Live parts in a mains rectifier come close to its earthed aluminium cover. This part insulates the cover's underside where it can.

Datum: cover centreline x, rear edge y (mm).
- Below are two capacitors with live cans, 25 across, at (-17.5, 125.5) and (-9, 150). Their tops are 4.4 under the sheet and need 4 free for their vents.
- Below is also a choke, a ring on edge with live turns, at x -24.3 to 4.7, y 164-184. Its top is 3.9 under the sheet.
- Keep clear: coding keys up to y 15.3; screw bosses beyond x ±29.5; a fan from y 187.7.
- Earth springs hook through the sheet at x 15.1-25.7, y 20-47.6, and x -25.7 to -15.1, y 154.3-181.9.
- Test holes at x 20.9, y 51.6-64.1, must stay open.
- A heat sink passes heat into the cover at x 13-26, y 98-186.
- Flame rating V0, 100,000 a year, fitted by hand in one go.

The vents leave 0.4 for the insulation, so it has to be a film. I take 0.25 self-adhesive PC, V0, cut on a steel-rule die, which is cheap and makes any flat outline.

One sheet covers x ±29 from y 15.5 to 186. Separate windows for each spring and test hole would leave narrow webs that tear and stick to themselves. So I cut three whole corners away instead: one round the near spring and the test holes, one round the far spring, and one over the heat sink, where film would hold back the heat. What remains is a single piece with wide webs and 1.5 corner radii, easy to peel and place.

The price is that the far spring's corner also bares the cover over a small part of the second capacitor, and over a third of the choke's width, from x -24.3 to -14.1. There about 4 of air has to insulate alone: 4.4 over the capacitor, and 4.5 or more over the choke, whose ring falls away to that side.

CAD program (CadQuery, mm):

```python
"""Cover liner."""

import cadquery as cq

LENGTH = 208
SLOT_END = 13.5
SPRINGS_AT = [(20.4, 20), (-20.4, 154.3)]
SPRING_SLOT_W = 10.6
PROBES = [(20.9, 51.6 + 2.5 * i) for i in range(6)]
FAN_T = 20
FAN_Y = LENGTH - FAN_T
BOSS_X = 29.5
LINER_T = 0.25  # insulating film under the cover
MAINS_SINK = (13, 98)

half, (near_x, _), (far_x, far_y) = BOSS_X - 0.5, *SPRINGS_AT
near_edge = near_x - SPRING_SLOT_W / 2 - 1
far_edge = far_x + SPRING_SLOT_W / 2 + 1
sink_edge = MAINS_SINK[0] - 0.5

outline = [
    (-half, SLOT_END + 2),
    (near_edge, SLOT_END + 2),
    (near_edge, PROBES[-1][1] + 2),
    (half, PROBES[-1][1] + 2),
    (half, MAINS_SINK[1]),
    (sink_edge, MAINS_SINK[1]),
    (sink_edge, FAN_Y - 2),
    (far_edge, FAN_Y - 2),
    (far_edge, far_y - 3),
    (-half, far_y - 3),
]

liner = (
    cq.Workplane("XY")
    .polyline(outline)
    .close()
    .extrude(LINER_T)
    .edges("|Z")
    .fillet(1.5)
)

result = liner
```
